Forty robots a year need a place for an optional small camera, looking ahead over the gripper. The bracket is held between the wrist and the gripper's back wall, which four M3 screws draw together; from the gripper's centre line they lie at ±4.5 mm across, 1.5 mm above and 6.5 mm below. The wrist's face is the floor of a recess 32.6 mm wide and 2 mm deep, open above and below, which takes the bracket. It reaches 14 mm above and below that line, and the gripper's servo, 6 mm in front of the bracket, rises to 34 mm. The camera board has four M2 holes on a 26 mm square and needs an opening behind its middle. The wrist servo can load the joint with 1.2 N m.

Because the gripper's screws pass through it, this is a spacer first and a camera mount second. I print it flat and fully solid in PETG, 4 mm thick, so that the clamping force meets no hollow infill. Solid PETG still creeps, though, and the screws lose part of their clamping force with time. They must be tightened again a day after they go in, before the gripper's servo is fitted, or the gripper can work loose: the servo's horn covers one of their heads, and the gears then cover the rest.

The plate is 32 mm wide, which leaves 0.3 mm at each side in the wrist's recess, and starts 14 mm below the centre line, so it covers the full height of the wrist's face. The four clamping holes are 3.4 mm. They are only 9 × 8 mm apart, so the broad faces around them do most to resist tilting.

The camera's centre is 40 mm up, above the servo's top. The plate ends at 56 mm, which leaves 1.8 mm of material outside the upper 2.4 mm camera holes, enough for a board of a few grams. The opening is a 13 × 16 mm window crossed by one of 21 × 7 mm. Corners are rounded to 2.5 mm.

The camera's view also depends on the gripper servo's lead. As drawn, it rises from the plug on the servo's top to about 42 mm and crosses right in front of the lens, so the view is blocked until the lead is moved. I therefore ask the wiring's designer to plug it into the servo's other socket on every robot, in the far end face 16 mm up, and to make it 20 mm longer for the way round. It will pass under the camera board, through the 6 mm between bracket and servo. The highest thing ahead of the lens is then the servo's top, 6 mm below the camera's centre.

The model, in CadQuery:

```python
"""Camera bracket."""

import cadquery as cq

M3_CLEAR = 3.4
M2_CLEAR = 2.4
LIMB_HALF = 14
MAST_Y, MAST_T, MAST_W, MAST_TOP, MAST_EYE, MAST_HOLES = 23, 4, 32, 56, 40, 26
BACK_SCREWS = [(x, z) for x in (-4.5, 4.5) for z in (1.5, -6.5)]

back = cq.Workplane("XZ", origin=(0, MAST_Y, 0))
eye = cq.Workplane("XZ", origin=(0, MAST_Y, MAST_EYE))

window = (
    eye.rect(21, 7)
    .extrude(-MAST_T)
    .edges("|Y")
    .fillet(2)
    .union(eye.rect(13, 16).extrude(-MAST_T))
)

mast = (
    back.center(0, (MAST_TOP - LIMB_HALF) / 2)
    .rect(MAST_W, MAST_TOP + LIMB_HALF)
    .extrude(-MAST_T)
    .edges("|Y")
    .fillet(2.5)
    .cut(window)
    .cut(eye.rarray(MAST_HOLES, MAST_HOLES, 2, 2).circle(M2_CLEAR / 2).extrude(-MAST_T))
    .cut(back.pushPoints(BACK_SCREWS).circle(M3_CLEAR / 2).extrude(-MAST_T))
)

result = mast
```
